On a robot's moving head, the last link of a cable chain needs a seat above the motor. Datum: the motor's axis, the housing's flat rear face and the head's middle.

- Motor: 56.4 mm square, standing out from the rear face, its top 28.2 mm above the axis.
- The chain's foot rests 34 mm above the axis. It is 40 mm wide, centred 57 mm behind the face, 3.5 mm thick, and ends 3 mm right of the middle. Its two countersunk M3 x 8 screws are 8.5 and 17.5 mm right of the middle and are driven from above.
- The housing's rear wall is 6 mm aluminium and reaches 51 mm above the axis.
- A cover's roof lies 59 mm above the axis.
- Chain and leads pull with less than 5 N, in any direction, with every start and stop.

One for each machine, 600 a year.

Only 5.8 mm lie between the motor's top and the chain's seat, which rules out a milled block with screws from below. I use an L of 2 mm DC01, laser-cut, bent once and zinc plated. Its shelf is 40 mm wide and 80 mm deep, so it backs the whole foot of the chain. The shelf's underside clears the motor by 3.8 mm.

No nut could be held in that gap, so the shelf has two 4.2 mm holes for self-clinching M3 nuts. They stand 1.5 mm down and leave 2.3 mm, or 1.3 mm under the screws' tips.

The other leg turns up against the housing, where two M4 screws can be reached from behind. 5 N at 57 mm bends the shelf with 285 N mm; over 40 x 2² / 6 that is 11 MPa, and the chain's end sinks about 0.1 mm.

CAD program (FreeCAD, mm):

```python
"""Chain bracket, drawn where it stands in the machine: x to the right, y to the rear, z up.

The head's middle is at x = -143, the housing's rear face at y = 372 and the motor's axis at z = 640.
"""

import math

import FreeCAD as App
import Part
from FreeCAD import Vector

CLEARANCE = {3: 3.4, 4: 4.5, 5: 5.5, 6: 6.6}
CLINCH = {3: (4.2, 6.3, 1.5), 4: (5.4, 7.9, 2)}  # self-clinching nuts: hole, body, height
BEAM_Y = 404
WING_TOP = 32
Z_BACK = BEAM_Y - WING_TOP
BRACKET_T, BRACKET_X, BRACKET_REAR, BRACKET_TOP, BRACKET_SCREWS = 2, (-140, -100), 452, 691, [(-132, 684), (-108, 684)]
END_SCREWS = (15.5, 24.5)
X_CHAIN = dict(name="X", w=40, h=20, side=5, bar=2.5, lift=1, bend=45, links=24, origin=(-104, 429, 591), way=(1, 0, 0), end=-6, rise=94)
SHELF_Z = X_CHAIN["origin"][2] + X_CHAIN["rise"] - X_CHAIN["h"] / 2 - X_CHAIN["lift"]
DOWN = Vector(0, 0, -1)
BACK = Vector(0, 1, 0)


def drill(shape, d, spots, way, depth):
    return shape.cut([Part.makeCylinder(d / 2, depth, Vector(*spot), way) for spot in spots])


def bent(x, corners, thickness, length):
    """Sheet that follows the corners with its middle, bent at an inside radius of one thickness."""
    (y, top), (_, z), (rear, _) = corners
    half = thickness / 2
    centre = Vector(x, y + 1.5 * thickness, z + 1.5 * thickness)

    def bend(radius):
        m = radius * math.sqrt(0.5)
        return [centre + Vector(0, -radius, 0), centre + Vector(0, -m, -m), centre + Vector(0, 0, -radius)]

    outer, inner = bend(2 * thickness), bend(thickness)
    outer_top, inner_top = Vector(x, y - half, top), Vector(x, y + half, top)
    outer_rear, inner_rear = Vector(x, rear, z - half), Vector(x, rear, z + half)
    section = [
        Part.LineSegment(outer_top, outer[0]),
        Part.Arc(*outer),
        Part.LineSegment(outer[2], outer_rear),
        Part.LineSegment(outer_rear, inner_rear),
        Part.LineSegment(inner_rear, inner[2]),
        Part.Arc(inner[2], inner[1], inner[0]),
        Part.LineSegment(inner[0], inner_top),
        Part.LineSegment(inner_top, outer_top),
    ]
    return Part.Face(Part.Wire([s.toShape() for s in section])).extrude(Vector(length, 0, 0))


def chain_screws(chain, moving):
    """Where the screws of a chain's end link stand, as (x, y)."""
    start, way = Vector(*chain["origin"]), Vector(*chain["way"])
    spots = [start + way * (chain["end"] * moving - t) for t in END_SCREWS]
    return [(p.x, p.y) for p in spots]


t = BRACKET_T
bracket = bent(BRACKET_X[0], [(Z_BACK + t / 2, BRACKET_TOP), (Z_BACK + t / 2, SHELF_Z - t / 2), (BRACKET_REAR, SHELF_Z - t / 2)], t, BRACKET_X[1] - BRACKET_X[0])
bracket = drill(bracket, CLEARANCE[4], [(x, Z_BACK, z) for x, z in BRACKET_SCREWS], BACK, t)
bracket = drill(bracket, CLINCH[3][0], [(x, y, SHELF_Z) for x, y in chain_screws(X_CHAIN, True)], DOWN, t)

result = bracket
Part.show(result)
```
